On top of a centrifuge spindle two small pawls lock the rotor down. We need the lid that keeps them in their room. Datum: the spindle's axis and the top of the two posts on which the lid rests.

- Two pins with 6 mm shanks stand at ±13 mm from the axis. Their heads are 10 mm across and sit 4 mm above the datum.
- A 10 mm plunger comes down the axis to work the pawls, and the spindle's M6 screw, with a 10 mm head, goes in the same way.
- The rotor's sleeve, 44 mm bore, slides down over everything.
- The rotor's ceiling stops 4.5 mm above the datum.

A user who tugs at the locked rotor may pull with 300 N, which reaches the lid through both pawls, at its outer edge at worst. The pawls' noses lie on opposite sides of the line through the two pins, and meet that edge up to 19 mm from the line. Speeds go up to 13,500 rpm, in cold, damp air. We need 3,000 a year.

A plain disc fits between the posts and the pin heads. It is 4 mm thick, which leaves 0.5 mm to the rotor's ceiling.

The outside is 43.35 mm, 0.3 mm per side inside the sleeve's bore. A 1.5 mm chamfer on the top edge leads the sleeve on when the rotor is set down askew. The 11 mm bore passes both the plunger and the screw's head with 0.5 mm all round. Two 6.3 mm holes clear the pins' shanks.

Under a 300 N tug each pawl pushes with 150 N, at most 19 mm from the line through the pins. Along that line the bore and the pin holes leave 43.35 − 11 − 2 × 6.3 = 19.75 mm of metal: 150 × 19 / (19.75 × 4² / 6) = 54 MPa. Stainless 303 yields at about 200 MPa, so the disc holds.

Stainless 303 suits the damp air and cuts freely. The disc is turned from bar, with bore and chamfer in the same chucking, which keeps it in balance, then drilled.

The part in FreeCAD (millimetres):

```python
"""Head cap."""

import FreeCAD as App
import Part
from FreeCAD import Vector

HEAD_D = 44
HEAD_PLAY = 0.05
PAWL_PIVOT = 13
HEAD_CAP_T, HEAD_CAP_HOLE, HEAD_BORE = 4, 6.3, 11

HEAD_R = (HEAD_D - HEAD_PLAY) / 2
PIVOTS = [(PAWL_PIVOT, 0), (-PAWL_PIVOT, 0)]

rim = Part.makeCylinder(HEAD_R - 0.3, HEAD_CAP_T - 1.5)
bevel = Part.makeCone(HEAD_R - 0.3, HEAD_R - 1.8, 1.5, Vector(0, 0, HEAD_CAP_T - 1.5))
cap = rim.fuse(bevel)

cap = cap.cut(Part.makeCylinder(HEAD_BORE / 2, HEAD_CAP_T))
for x, y in PIVOTS:
    cap = cap.cut(Part.makeCylinder(HEAD_CAP_HOLE / 2, HEAD_CAP_T, Vector(x, y, 0)))

result = cap.removeSplitter()
Part.show(result)
```
